- Aims a water jet that pushes a pool cleaner along; the owner sets it by hand and it must stay put.
- Datum: the swivel's centre, with the jet pointing rearward.
- It swivels as a 14 mm ball between an O-ring 11 × 2, centred 4.4 ahead, and a retaining cone behind.
- The retainer ends 6.7 behind the centre in a 12.5 mm opening. The nozzle must meet its edge at 18° of tilt, any way.
- Within that tilt, the ball's inlet may not reach the O-ring.
- Supply: 2.1 bar, peak 2.6, at most 22 L/min; push at least 5 N.
- Sandy, chlorinated water.
- One per cleaner, 100,000 a year.

The ball has to slide on rubber and plastic yet hold its aim, so I choose acetal, moulded in one piece with the spout.

The exit is 4.5 mm, or 15.9 mm². At 2.1 bar water leaves at 20.5 m/s: 19.6 L/min and 6.7 N at most, a little less after losses. The bore narrows from 6.8 mm at the inlet, which guides the flow and lets one core draw out.

The spout starts 8 mm across. At 18° its side reaches 6.2 mm from the axis at the retainer's edge, where it stops. The inlet's rim lies 29° off the axis, so at full tilt it stands at 47°, short of the O-ring's contact at 56°.

A reach of 19 mm leaves 12 mm beyond the retainer for fingers. A flat 0.2 mm deep at the equator keeps the gate's scar off the seat.

CAD program (CadQuery, mm):

```python
"""Thrust nozzle, drawn about the ball's centre; the jet points along +Z, which is rearward on the cleaner."""

import cadquery as cq

BALL_D = 14
THRUST_BORE = 4.5
NOZZLE_REACH = 19


def turned(points):
    """The half section (radius, height) of a piece that is round about Z."""
    return cq.Workplane("XZ").polyline(points).close()


GATE_FLAT = BALL_D / 2 - 0.2  # keeps the gate's scar off the seat


def make_thrust_nozzle():
    r, tube, length = BALL_D / 2, 4, NOZZLE_REACH
    gate = cq.Workplane("YZ", origin=(GATE_FLAT, 0, 0)).rect(BALL_D, BALL_D).extrude(1)
    spout = (
        turned([(0, 0), (tube, 0), (tube - 0.3, length), (0, length)])
        .revolve(360, (0, 0), (0, 1))
        .faces(">Z")
        .edges()
        .fillet(0.8)
    )
    bore = turned(
        [(0, -r), (3.4, -r), (3.15, 0), (THRUST_BORE / 2 + 0.2, 7), (THRUST_BORE / 2, length), (0, length)]
    ).revolve(360, (0, 0), (0, 1))
    return cq.Workplane("XY").sphere(r).cut(gate).union(spout).cut(bore)


result = make_thrust_nozzle()
```
